A small quadcopter's battery slides in from the tail above the camera board, and needs a smooth bed and a front stop. Datum: the craft's centre, on top of that board; x to the tail, z up, mm.
- Cell: soft pouch 38 x 20 x 7.5, 11 g, front at x -16, underside at z 2.8, pressed down by foam.
- Board: 0.8 thick, Ø1.6 holes at (-10.3, ±4) over pillars with Ø1.1 pilots 3.7 deep. Its card socket rises to z 1.68 between x ±7.
- Hull: ribs at z 1.8 outside y ±7.8; two more at x -17.5, up to z 9.6. It ends at x 14.8, and leaves 16 of width there.

A nose-first drop from 1 m throws the cell forward with 0.11 J. We make 200,000 a year.

Nothing sharp may touch the pouch, so the tray puts one smooth ABS moulding between it and the board, the socket and the ribs. The floor fills the 1 mm between the ribs and the cell, and just clears the card socket.

The front wall is 1.2 mm thick and 6.8 mm high. It has 0.15 mm to the cell and as much to the ribs behind it. They catch only its outer 1.6 mm at each end. The propeller guard strikes first, and we reckon with 5 mm of give there: 0.11 J then makes a peak of 2 x 0.11 / 0.005 = 44 N. Halfway up the wall, that would bend the 1 mm floor at its foot with 44 x 3.4 / (18.8 x 1² / 6) = 48 MPa. ABS bears about 40, so the floor can't hold the wall alone and the ribs must help. The wall's drafted top reaches them after 0.25 mm, which bends the 3.3 mm of floor before the screw posts with only 2300 x 0.5 x 0.25 / 6.8 / 3.3 = 13 MPa. From then on the wall is a plate held at its foot and both ends, and sees at most 0.36 x 44 x 18.8 / (6.8 x 1.2²) = 30 MPa, so it needn't be thicker.

Toward the tail the floor drops 2 mm in a ramp that leads the cell in. The ramp runs on to x 16.3, over the hull's edge, and narrows to suit the hull.

Two short posts reach down to the board, so the same 1.4 x 5 mm screws hold tray and board. Wells of 3.1 mm sink their heads 0.65 mm below the floor. The edges where the floor meets the ramp and the wall are rounded. The pouch also slides over the ramp's end and slanting sides, overhangs the floor by 0.6 mm on each side, and is thrown against the wall. Square edges there could cut into it, so the ramp's end and sides, the wall's top and ends and the floor's long sides are rounded to 0.3 mm toward the cell. The sides start to narrow 1 mm before the ramp, so that their roundings meet on the flat floor.

The part in build123d (millimetres):

```python
"""Cell tray. Smooth floor and front wall of the cell's bay, with a ramp at its mouth; it covers the camera board.
Here z = 0 is the ground under the craft's feet, 8.9 below the brief's datum on top of the board."""

import math
from build123d import *

WALL, DRAFT = 1, 2
CLEAR_D = 1.6
HEAD_D = 2.7
CELL_X = -16
CELL_Z = 11.7
CELL_PLAY = 0.15
TRAY_T, TRAY_W, TRAY_WALL_T, TRAY_WALL_H, RAMP_FROM, RAMP_TO, RAMP_W, RAMP_DROP = 1, 18.8, 1.2, 6.8, 12, 16.3, 13, 2
TRAY_X, TRAY_Z = CELL_X - CELL_PLAY - TRAY_WALL_T, CELL_Z - TRAY_T
EDGE_R = 0.3  # on the outer edges toward the pouch; the wells' rims have a chamfer of the same size
BOARD_T = 0.8
CAMERA_Z = 8.1
CAMERA_SCREWS = [(-10.3, -4), (-10.3, 4)]


def lean(height, angle=DRAFT):
    return height * math.tan(math.radians(angle))


def post(diameter, start, end, angle=1):
    """A round boss or hole that is the given size at z = start and widens toward z = end."""
    plane = Plane((0, 0, start), z_dir=(0, 0, end - start))
    return Solid.make_cone(diameter / 2, diameter / 2 + lean(abs(end - start), angle), abs(end - start), plane)


def tray_underside():
    """(x, z) along the underside of the tray and its ramp."""
    return [(TRAY_X, TRAY_Z), (RAMP_FROM - 0.25, TRAY_Z), (RAMP_TO - 1.4, CELL_Z - RAMP_DROP - 0.5), (RAMP_TO, CELL_Z - RAMP_DROP - 0.5)]


def tray_wells():
    """The room for the heads and shanks of the tray's screws."""
    floor = CAMERA_Z + BOARD_T + WALL
    with BuildPart() as well:
        with BuildSketch(Plane.XZ):
            r = HEAD_D / 2 + 0.2
            Polygon((0, floor - WALL), (CLEAR_D / 2, floor - WALL), (CLEAR_D / 2, floor), (r, floor), (r + 0.03, CELL_Z - 0.3), (r + 0.33, CELL_Z), (0, CELL_Z), align=None)
        revolve(axis=Axis.Z)
    return [Pos(*at) * well.part for at in CAMERA_SCREWS]


wall, top, wells = TRAY_X + TRAY_WALL_T, CELL_Z + TRAY_WALL_H, tray_wells()
with BuildPart() as tray:
    with BuildSketch(Plane.XZ) as side:
        Polygon(*tray_underside(), (RAMP_TO, CELL_Z - RAMP_DROP), (RAMP_FROM, CELL_Z), (wall + 0.1, CELL_Z), (wall, top), (TRAY_X + 0.1, top), align=None)
        fillet([v for v in side.vertices() if v.Y == CELL_Z], 0.6)
    extrude(amount=TRAY_W / 2, both=True)
    with BuildSketch(Plane.XY.offset(CAMERA_Z)):  # it narrows to suit the hull, from just before the ramp
        half = [(TRAY_X - 1, TRAY_W / 2 + 0.04), (RAMP_FROM - 1, TRAY_W / 2 + 0.04), (RAMP_TO + 1, RAMP_W / 2)]
        Polygon(*[(x, -y) for x, y in half], *reversed(half), align=None)
    extrude(amount=top - CAMERA_Z + 1, taper=1, mode=Mode.INTERSECT)
    bends = tray.faces().filter_by(GeomType.CYLINDER)  # round already; the side edges' rounding runs on past them
    away = [face for face in tray.faces() if face.normal_at().dot(Vector(1, 0, 1)) < -0.5]  # the underside and the wall's back
    kept = [edge for face in [*bends, *away] for edge in face.edges()]
    fillet([edge for edge in tray.edges() if not any(edge.is_same(other) for other in kept)], EDGE_R)
    add([Pos(*at) * post(HEAD_D + 0.4 + 2 * WALL, CAMERA_Z + BOARD_T, TRAY_Z, DRAFT) for at in CAMERA_SCREWS])
    add(wells, mode=Mode.SUBTRACT)

result = tray.part
```
